Inside a differential, each planet gear is pushed outward against the iron case. Put a wearing piece between them.

The case has a hollow spherical seat of 40 mm radius. The gear's back is a sphere of 38.9 mm radius about the same centre, and 0.1 mm of play should remain. The back is solid out to nearly 38 mm diameter, where the tooth gaps begin, and its spherical part starts at 22 mm. A shaft of 16.95 mm passes through both. The thrust is 4.9 kN lasting and 11.5 kN when the wheels skid. Sliding happens only in bends and is slow; splash oil at up to 130 °C is all the lubrication there is.

There are two in each unit and 20,000 units a year, so 40,000 pieces.

The gap between the spheres is 1.1 mm, so a washer 1 mm thick leaves the 0.1 mm of play. It is dished to the same centre and lies flat on both faces; a plane washer would touch only along rings.

At this number it is press work: DC01 strip is blanked, dished and pierced, then given a hard skin. The soft strip forms without cracking, and the skin takes the sliding.

The outside is 37 mm, just inside the diameter where the tooth gaps begin, so no tooth edge can scrape it. The 17.5 mm hole clears the shaft and keeps the washer in place without a tab. The gear bears on it between 22 and 37 mm, about 695 mm². The peak thrust of 11.5 kN then gives 17 MPa, which is light for hardened steel in oil.

The model, in CadQuery:

```python
"""Planet washer."""

import cadquery as cq

SPHERE_R = 40
WASHER_T = 1
SHAFT_D = 17
CUP_D = 37

washer = (
    cq.Workplane("XY")
    .circle(CUP_D / 2)
    .circle(SHAFT_D / 2 + 0.25)
    .extrude(50)
    .intersect(cq.Workplane("XY").sphere(SPHERE_R))
    .cut(cq.Workplane("XY").sphere(SPHERE_R - WASHER_T))
)

result = washer
```
